The front half of the cover over a serving robot's electronics, 2,000 a year.

Datum: the middle of the base's upper plate, on its top; y rearward, z up.
- Below: a trim band, top at z = 2.5, outline 468 x 503 mm with corners of 109 mm.
- Pillars with M4 threads, tops at z = 40, at (±100, -212) and (±142, -100).
- Two frame legs, 20 x 40 mm, inner faces at x ±205, leaning back 8.5 degrees from y = 0 at z = 61. Each is screwed to a steel foot on its inner side, x 199 to 205, which reaches z = 99 within y ±26, and z = 38 out to y ±116. Post covers start at z = 247, but on the inner side of each a tongue 2.5 mm thick, x 199 to 201.5, runs on down to z = 106, between y = -46 and 99. Legs, feet and post covers stay in place when the cover comes off.
- The rear half meets it at about y = 50.
- A plinth of 383 x 460 mm stands inside, with a seal 4 mm thick to be squeezed by about a third.
- Drinks get spilled. What passes the seal may fall only on the wheel covers, x 160 to 217, y ±70.
- The boards below must be reachable from above.

It is a large shell with two jobs: to slide off round fixed legs, and to lead water away. PC-ABS is moulded with a 3.6 mm wall, since the melt has far to run.

The slots for the legs run into the rear seam, so this half pulls off forward. Their edges lean 3 degrees, and the mould's halves shut on them without slides. At the seam, the inner half of the wall runs on 4 mm under the rear half.

Between the two cheeks the walls stand where they squeeze the plinth's seal. At their foot runs a gutter that falls 1 degree along the sides to a 5 mm drain on each, at x ±191, y 40, over the wheel covers. Across the front it is all but level, with 0.1 mm of fall in 100 mm, so a film of drink stays there until it is wiped out. A kerb 16 mm high separates the gutter from the screws and from the hatch, 330 mm wide, through which the boards are reached. From the front rim the top line sweeps up into the posts.

The part in CadQuery (millimetres):

```python
"""Hood. Origin: on the floor, under the middle of the base; the upper plate's top is at z = 173."""

import math
from functools import cache
import cadquery as cq

HOOD_WALL = 3.6  # the melt has far to run
THIN = 2.5  # the kerb
DRAFT = 1
SHUT_OFF = 3  # the lean of edges along which cavity and core shut on each other
SEAM = 0.3
LIP_PLAY = 0.15
CLEAR = {3: 3.4, 3.5: 3.8, 4: 4.5, 5: 5.5, 6: 6.6, 8: 9}  # clearance holes by screw size
BASE = (122, 136, 109, 2.5, 6)
UPPER_Z = 169
UPPER_T = 4
UPPER_TOP = UPPER_Z + UPPER_T
SIDES = (-1, 1)
BAND_TOP = 175.5
HOOD_Z, HOOD_TOP, HOOD_TAPER = BAND_TOP + SEAM, 420, 3
RAMP = [(-270, 221), (-58, 286), (-31, HOOD_TOP)]  # y, z: the hood's top line sweeps up into the posts
REAR_RAMP = [(110, HOOD_TOP), (115, 273), (270, 235)]
RAMP_R, CREASE_R = 125, 4
POCKET = (95, 122, 108.5, 0, 6)  # between the cheeks
LEDGE_W, LEDGE_Z, LEDGE_RISE = 7, 276, 2.5  # under the post covers' tongues the cheeks step in, over the legs' feet
BASIN = (POCKET[0] - LEDGE_W, *POCKET[1:])  # below the ledges; the plinth sits in it
HOOD_STANDOFF = 40
POCKET_Z, POCKET_TAPER = UPPER_TOP + HOOD_STANDOFF + HOOD_WALL, 2.5
HATCH = (330, 390, 80)
KERB, KERB_INSET = 16, 9  # outside all screws, and higher than the hood's front rim
GUTTER_FALL, GUTTER_DEEP, DRAIN_Y, DRAIN_D = 1, 5.5, 40, 5  # what seeps past the seal runs to a drain over each wheel housing
POST_SILL, POST_SLOT, POST_WAY = 290, (-13, 57), (-28, 61)  # the frame legs pass here: a notch from the top, and a relief under it
HOOD_POSTS = [(x, y) for x in (-142, 142) for y in (-100, 120)]
HOOD_SEAM, HOOD_LAP = 50, 4  # through the posts' slots, so that each half slides off
FRONT_POSTS, REAR_POSTS = [[(side * 100, end * 212) for side in SIDES] for end in SIDES]
FRAME_X = 205


def tan(degrees):
    return math.tan(math.radians(degrees))


def polar(r, degrees):
    return r * math.cos(math.radians(degrees)), r * math.sin(math.radians(degrees))


FAR = 700


def bowed(form, inset=0, z=0, at=(0, 0)):
    """A rounded rectangle with bowed sides."""
    cx, cy, r, side, end = form
    r -= inset
    (ax, ay), (by, bx) = polar(r, side), polar(r, end)
    mx, my = polar(r, 45)
    outline = cq.Workplane("XY", origin=(*at, z)).moveTo(cx + ax, -cy - ay)
    for s in (1, -1):
        flank_end = (s * (cx + ax), s * (cy + ay))
        if side:
            outline = outline.threePointArc((s * (cx + r + cy * tan(side / 2)), 0), flank_end)
        else:
            outline = outline.lineTo(*flank_end)
        outline = outline.threePointArc((s * (cx + mx), s * (cy + my)), (s * (cx + bx), s * (cy + by)))
        far_end = (-s * (cx + bx), s * (cy + by))
        if end:
            outline = outline.threePointArc((0, s * (cy + r + cx * tan(end / 2))), far_end)
        else:
            outline = outline.lineTo(*far_end)
        outline = outline.threePointArc((-s * (cx + mx), s * (cy + my)), (-s * (cx + ax), s * (cy + ay)))
    return outline.close().val()


def rounded(form, inset=0, z=0, at=(0, 0)):
    w, length, r = form
    return bowed((w / 2 - r, length / 2 - r, r, 0, 0), inset, z, at)


def tub(*sections):
    """The solid between sections, with straight walls."""
    return cq.Workplane(obj=cq.Solid.makeLoft(list(sections), True))


def kerb_outline(inset, z):
    return bowed(BASIN, KERB_INSET + inset + (z - POCKET_Z) * tan(DRAFT), z)


def hood_pocket(wall):
    """The room between the cheeks, down to its floor and the gutter round it."""
    top, low, ledge = HOOD_TOP + 2, POCKET_Z - 2 * GUTTER_DEEP, LEDGE_Z - 0.7 * wall
    rows = ((BASIN, low), (BASIN, ledge), (POCKET, ledge + LEDGE_RISE), (POCKET, top))
    drain = POCKET_Z - GUTTER_DEEP - wall
    floor = [(DRAIN_Y + y, drain + abs(y) * tan(GUTTER_FALL)) for y in (-300, 0, 300)]
    above = cq.Workplane("YZ").polyline(floor + [(300, FAR), (-300, FAR)]).close().extrude(FAR, both=True)
    return (
        tub(*[bowed(form, POCKET_TAPER * (top - z) / (top - POCKET_Z) - wall, z) for form, z in rows])
        .intersect(above)
        .cut(tub(kerb_outline(wall, low - 1), kerb_outline(wall, POCKET_Z - wall)))
    )


def bend(a, b, c):
    """Where the arc that rounds the ramp's corner b begins and ends, on the way from a to c."""
    a, b, c = [cq.Vector(*p) for p in (a, b, c)]
    reach = RAMP_R * math.tan((b - a).getAngle(c - b) / 2)
    return [(b + (p - b).normalized() * reach).toTuple()[:2] for p in (a, c)]


def beyond(a, b):
    """A point past b, on the line from a."""
    return tuple(1.2 * q - 0.2 * p for p, q in zip(a, b))


@cache
def hood_body(wall=0):
    """The hood as a solid, or what is left of it inside a wall of that thickness."""
    past = 1 if wall else 0
    front, rear = bend(*RAMP[::-1]), bend(*REAR_RAMP[::-1])
    side = (
        cq.Workplane("YZ")
        .moveTo(RAMP[0][0], 0)
        .lineTo(REAR_RAMP[2][0], 0)
        .lineTo(*REAR_RAMP[2])
        .lineTo(*rear[0])
        .tangentArcPoint(rear[1], relative=False)
        .lineTo(*beyond(REAR_RAMP[1], REAR_RAMP[0]))
        .lineTo(*beyond(RAMP[1], RAMP[2]))
        .lineTo(*front[0])
        .tangentArcPoint(front[1], relative=False)
        .lineTo(*RAMP[0])
        .close()
    )
    if wall:
        side = side.offset2D(-wall)
    body = (
        tub(bowed(BASE, wall, HOOD_Z - past), bowed(BASE, wall + HOOD_TAPER, HOOD_TOP + past))
        .intersect(side.extrude(FAR, both=True))
        .cut(hood_pocket(wall))
    )
    ramps = [
        f
        for f in body.faces().vals()
        if abs(f.normalAt().x) < 1e-4 and 0.01 < f.normalAt().z < 0.999 and f.Center().z > POCKET_Z and f.geomType() != "CONE"
    ]
    creases = [e for f in ramps for e in f.Edges() if e.geomType() != "LINE" or abs(e.tangentAt(0.5).x) < 0.9999]
    return body.newObject(creases).fillet(max(CREASE_R - wall, 1))


def post_slots():
    """In the cheeks, behind the post covers' tongues."""
    front, rear = POST_SLOT
    size, at = (2 * (FRAME_X + 3), rear - front, 1), (0, (front + rear) / 2)
    return tub(rounded(size, 0, POST_SILL, at), rounded(size, (POST_SILL - HOOD_TOP - 1) * tan(SHUT_OFF), HOOD_TOP + 1, at))


def post_ways():
    """The backs of the cheeks are relieved, to slide past the frame legs."""
    front, rear = POST_WAY
    size, at = (10, rear - front, 1), (FRAME_X + 4.6, (front + rear) / 2)
    way = tub(rounded(size, 0, LEDGE_Z - 5, at), rounded(size, 0.2, POST_SILL + 1, at))
    return [way, way.mirror("YZ")]


def hatch(z, more=0):
    """The service hatch, with an ear for each standoff."""
    ears = (
        cq.Workplane("XY", origin=(0, 0, z))
        .pushPoints([(x * 1.2, y) for x, y in HOOD_POSTS])
        .slot2D(84 - 2 * more, 34 - 2 * more)
        .vals()
    )
    outline = cq.Face.makeFromWires(rounded(HATCH, -more, z)).cut(*[cq.Face.makeFromWires(ear) for ear in ears])
    return outline.Faces()[0].outerWire()


def whole_hood():
    kerb = tub(kerb_outline(0, POCKET_Z), kerb_outline(0, POCKET_Z + KERB)).cut(
        tub(kerb_outline(THIN + 0.2, POCKET_Z - 1), kerb_outline(THIN - 0.4, POCKET_Z + KERB + 1))
    )
    drains = (
        cq.Workplane("XY", origin=(0, 0, POCKET_Z - GUTTER_DEEP))
        .pushPoints([(side * (BASIN[0] + BASIN[2] - (POCKET_TAPER + KERB_INSET) / 2), DRAIN_Y) for side in SIDES])
        .circle(DRAIN_D / 2)
        .extrude(HOOD_WALL + 0.5, both=True)
    )
    holes = (
        cq.Workplane("XY", origin=(0, 0, POCKET_Z))
        .pushPoints(HOOD_POSTS + FRONT_POSTS + REAR_POSTS)
        .circle(CLEAR[4] / 2)
        .extrude(-(HOOD_WALL + 1))
    )
    hood = (
        hood_body()
        .cut(hood_body(HOOD_WALL))
        .union(kerb)
        .cut(tub(hatch(POCKET_Z - HOOD_WALL - 1, 0.1), hatch(POCKET_Z - HOOD_WALL / 2), hatch(POCKET_Z + 1, 0.1)))
    )
    for way in [post_slots(), *post_ways()]:
        hood = hood.cut(way)
    return hood.cut(drains).cut(holes)


def hood_seam(behind=0):
    """Between the halves; it leans forward."""
    return cq.Plane(origin=(0, HOOD_SEAM + behind, POST_SILL), xDir=(1, 0, 0), normal=(0, 1, tan(SHUT_OFF)))


def past_seam(behind=0):
    """All the room from that distance behind the seam."""
    return cq.Workplane(hood_seam(behind)).box(FAR, FAR, FAR, centered=(True, True, False))


def hood_step(wall, start, end):
    """The hood inside that wall, between two distances behind the seam."""
    return hood_body(wall).intersect(past_seam(start)).cut(past_seam(end))


# the inner half of the wall runs on under the rear hood
rear = past_seam().cut(hood_step(HOOD_WALL / 2 + LIP_PLAY, -1, HOOD_LAP))
result = whole_hood().cut(rear)
```
